- Turns supply air into the jet that draws the vacuum.
- Datum: the seam between two plastic housings; Z along the flow, all parts on one axis.
- Before the seam: a 10 bore, 5.3 deep, with supply air. O-ring 7.5 x 1.5.
- After the seam: a 12 bore, straight for 4.8 mm, then the vacuum space. O-ring 9.5 x 1.5.
- A sensing and blow-off passage opens into that space from the side at Z 6; it must stay free.
- Diffuser: slips over the nozzle's front end with a 7.5 bore that starts at Z 12.5. Its 6 mm mixing bore starts at Z 27.5. Side holes, 4.5 wide, sit at Z 23.5.
- Air use at 5.2 bar: 360 l/min at most; suction wanted: 180 l/min.
- Pressure up to 6 bar pushes it forward with 47 N.
- Quantity: 5,000 a year.

The throat is set by the air allowance. At 5.2 bar choked air passes 73 l/min per mm², so a 2.5 mm hole uses 4.9 × 73 × 0.9 = 320 l/min. A cone then opens to 3.5 mm over 6 mm, to speed the air up further.

I turn it in brass and cut throat, exit cone and the diffuser's seat in one clamping, so that jet and mixing bore line up. The seat is 7.47 mm in diameter and 5 mm long, which leaves 0.03 mm of play.

The tip ends at Z 23.5, 4 mm before the mixing bore, and tapers to 4.3 mm so that drawn air can get round it from the side holes.

Two grooved collars, 9.8 and 11.8 mm, seal on either side of the seam. Behind them the neck drops to 9 mm. In the 12 mm bore this leaves about 1.5 mm all round for the sensing and blow-off air.

The part in OpenSCAD (millimetres):

```openscad
// Nozzle.

$fn = 96;

LEAD_IN = 0.4;
SEAT_PLAY = 0.2;
SQUEEZE = 0.8;  // what is left of an O-ring's cord
CORD = 1.5;
GROOVE_W = 2;
DRILL_CONE = tan(31);  // of a 118 degree point
BORE = 10;
NOZZLE_SEAT_D = 12;
NOZZLE_SEAT_L = 4.8;
THROAT_D = 2.5;
EXIT_D = 3.5;
ENTRY_D = 5;
NOZZLE_SPIGOT_L = 5;
NECK_D = 9;
NECK_END = 12.5;
THROAT_END = 17.5;
NOZZLE_TIP = 23.5;
TIP_D = 4.3;
ENTRY_END = 15.5;
PILOT_FIT_D = 7.5;
PILOT_FIT_PLAY = 0.03;

// Corners of an O-ring groove in a shaft of diameter d that seals in a bore.
function groove(d, bore, start, cord = CORD, width = GROOVE_W) =
    let (root = bore / 2 - SQUEEZE * cord)
    [[d / 2, start], [root, start], [root, start + width], [d / 2, start + width]];

FIT_D = BORE - SEAT_PLAY;
COLLAR_D = NOZZLE_SEAT_D - SEAT_PLAY;
NOZZLE_FIT_D = PILOT_FIT_D - PILOT_FIT_PLAY;
NOZZLE_GROOVE_ZS = [-(NOZZLE_SPIGOT_L + GROOVE_W) / 2, (NOZZLE_SEAT_L - GROOVE_W) / 2];
NOZZLE_OUT = [
    [FIT_D / 2 - LEAD_IN, -NOZZLE_SPIGOT_L],
    [FIT_D / 2, LEAD_IN - NOZZLE_SPIGOT_L],
    each groove(FIT_D, BORE, NOZZLE_GROOVE_ZS[0]),
    [FIT_D / 2, 0],
    [COLLAR_D / 2, 0],
    each groove(COLLAR_D, NOZZLE_SEAT_D, NOZZLE_GROOVE_ZS[1]),
    [COLLAR_D / 2, NOZZLE_SEAT_L - LEAD_IN],
    [COLLAR_D / 2 - LEAD_IN, NOZZLE_SEAT_L],
    [NECK_D / 2, NOZZLE_SEAT_L],
    [NECK_D / 2, NECK_END],
    [NOZZLE_FIT_D / 2, NECK_END],
    [NOZZLE_FIT_D / 2, THROAT_END],
    [TIP_D / 2, NOZZLE_TIP]
];
NOZZLE_IN = [
    [ENTRY_D / 2, -NOZZLE_SPIGOT_L],
    [ENTRY_D / 2, ENTRY_END],
    [THROAT_D / 2, ENTRY_END + (ENTRY_D - THROAT_D) / 2 * DRILL_CONE],
    [THROAT_D / 2, THROAT_END],
    [EXIT_D / 2, NOZZLE_TIP]
];

module nozzle() {
    rotate_extrude()
        polygon([
            each NOZZLE_OUT,
            for (i = [len(NOZZLE_IN) - 1 : -1 : 0]) NOZZLE_IN[i]
        ]);
}

nozzle();
```
